The robot's round white head turns on a neck spindle and holds a removable face. We need 12 shells a year. All sizes count from the head's centre.

The spindle's flange, 96 mm across, lies 113 mm below, with a 24 mm pilot 4 mm high and four M5 on a 70 mm circle at 45 degrees. The eyes' lead comes up through the pilot. A fixed felt ring, 216 mm across, has its top 115 mm below.

The face fills the upper front. Its edges lie on a level plane 11.2 mm below centre, an upright plane 0.8 mm ahead, and a plane 24.8 mm out along a normal that points forward and 43 degrees up. It is 341 mm wide there. Six 13 mm bosses with 8 × 3 mm magnets hold it, at (across, up the slope, out): (±55, ±86, 98) and (±145, 0, 21).

Visitors push the head with 100 N at centre height.

A sphere of 178 mm radius frames the 341 mm face with a few millimetres to spare each side. Its underside is flat at the flange, which leaves 2 mm over the felt ring.

With undercut lugs inside and only 12 a year, powder printing in PA12 needs no tool and makes the head in one piece. The wall is 3 mm. Three planes cut the face opening, 0.8 mm clear of the face, and a rim reaching 15 mm in stiffens its edge.

The push makes 100 N × 0.113 m = 11.3 N m at the seat. The floor is thickened to 5 mm over a 100 mm boss, and six ribs, standing 9 mm above the 3 mm floor, lead the moment out to the wall.

Six lugs reach inward from the wall to the magnets. Each has a 14 mm socket, 2.5 mm high, so the face is located by the sockets and only held by magnetism. The shell is drawn tilted by 22.5 degrees to fit the print chamber.

The model, in build123d:

```python
"""Head shell."""

import math
from build123d import *

HEAD_R = 178
HEAD_FLOOR = -113
HEAD_EDGE_R = 20
CHIN_Z, BROW_Y, CHEEK_CUT = -12, 0, 24  # the three planes that open the face, from the head's centre
VISOR_LEAN = 43
CLEAR = {3: 3.4, 4: 4.5, 5: 5.5, 6: 6.6, 8: 9}  # ISO 273 clearance holes
LEAD_IN = 0.8
SPINDLE_PILOT_D = 24
HEAD_PCD = 70
HEAD_WALL, HEAD_RIM, HEAD_BOSS_D, HEAD_BOSS_T, HEAD_RIB = 3, 15, 100, 5, (3, 12)
HEAD_TILT = 22.5  # the shell lies askew in its own frame, to fit the printer's room
MAGNET_D = 8
MAGNET_T = 3
MAGNET_LUG_T = 6
LUG_W, LUG_SOCKET_D, LUG_SOCKET_H = 18, 14, 2.5  # a socket on each lug locates the face
PRINT_PLAY = 0.3  # on a side, where a printed piece takes another
MAGNETS = [(-55, 86, 98), (55, 86, 98), (-55, -86, 98), (55, -86, 98), (-145, 0, 21), (145, 0, 21)]
ON = (Align.CENTER, Align.CENTER, Align.MIN)
FACE = Plane.XY.rotated((90 - VISOR_LEAN, 0, 0))  # x across, y up the visor's slope, z out of the face


def sin(degrees):
    return math.sin(math.radians(degrees))


def cos(degrees):
    return math.cos(math.radians(degrees))


def polar(radius, degrees):
    return radius * cos(degrees), radius * sin(degrees)


def circle_of(pcd, count, start=0):
    return [polar(pcd / 2, start + 360 * k / count) for k in range(count)]


def face_opening(grow=0.0):
    """The clipped quarter that is cut from the head for the face, as a prism across it."""
    with BuildPart() as wedge:
        with Locations((0, BROW_Y + grow, CHIN_Z - grow)):
            Box(3 * HEAD_R, 2 * HEAD_R, 2 * HEAD_R, align=(Align.CENTER, Align.MAX, Align.MIN))
        split(bisect_by=FACE.offset(CHEEK_CUT - grow))
    return wedge.part


def magnet_lug(x, y):
    """Outline of a lug from a magnet out to the head's wall."""
    with BuildSketch() as lug:
        reach = (x, math.copysign(HEAD_R, y)) if y else (math.copysign(HEAD_R, x), 0)
        SlotCenterPoint(((x + reach[0]) / 2, (y + reach[1]) / 2), (x, y), LUG_W)
    return lug.sketch


def head_ball(inset=0.0):
    floor, radius = HEAD_FLOOR + inset, HEAD_R - inset
    with BuildPart() as ball:
        with BuildSketch(Plane.YZ) as profile:
            with BuildLine():
                side = ThreePointArc((math.sqrt(radius ** 2 - floor ** 2), floor), (radius, 0), (0, radius))
                Polyline(side @ 1, (0, floor), side @ 0)
            make_face()
            fillet(profile.vertices().sort_by_distance(side @ 0)[0], HEAD_EDGE_R - inset)
        revolve(axis=Axis.Z)
    return ball.part


def turned(profile):
    """A solid of revolution about z through (diameter, z) points."""
    with BuildPart() as solid:
        with BuildSketch(Plane.XZ):
            Polygon(*[(d / 2, z) for d, z in profile], align=None)
        revolve(axis=Axis.Z)
    return solid.part


with BuildPart() as room:  # the inside, less the rim round the face
    add(head_ball(HEAD_WALL))
    add(face_opening(HEAD_WALL) - Solid.make_sphere(HEAD_R - HEAD_RIM), mode=Mode.SUBTRACT)
with BuildPart() as fittings:  # floor boss, ribs, and magnet lugs with their sockets
    with Locations((0, 0, HEAD_FLOOR)):
        Cylinder(HEAD_BOSS_D / 2, HEAD_BOSS_T, align=ON)
        with PolarLocations(HEAD_BOSS_D / 2 - 2, 6):
            Box(HEAD_R, *HEAD_RIB, align=(Align.MIN, Align.CENTER, Align.MIN))
    for x, y, out in MAGNETS:
        with BuildSketch(FACE.offset(out)):
            add(magnet_lug(x, y))
        extrude(amount=-MAGNET_LUG_T)
        with Locations(FACE * Pos(x, y, out)):
            add(turned([(LUG_SOCKET_D, 0), (LUG_W, 0), (LUG_W, LUG_SOCKET_H), (LUG_SOCKET_D + 2 * LEAD_IN, LUG_SOCKET_H), (LUG_SOCKET_D, LUG_SOCKET_H - LEAD_IN)]))
    add(head_ball(HEAD_WALL / 2), mode=Mode.INTERSECT)
with BuildPart() as upright:
    add(head_ball())
    add(room.part, mode=Mode.SUBTRACT)
    add(face_opening(), mode=Mode.SUBTRACT)
    add(fittings.part)
    with Locations(*[FACE * Pos(*place) for place in MAGNETS]):
        Hole(MAGNET_D / 2 + PRINT_PLAY, MAGNET_T)
    with Locations((0, 0, HEAD_FLOOR)):
        Hole(SPINDLE_PILOT_D / 2 + PRINT_PLAY, 2 * HEAD_BOSS_T)
        with Locations(*circle_of(HEAD_PCD, 4, 45)):
            Hole(CLEAR[5] / 2, 2 * HEAD_BOSS_T)
with BuildPart() as shell:
    add(upright.part, rotation=(HEAD_TILT, 0, 0))

result = shell.part
```
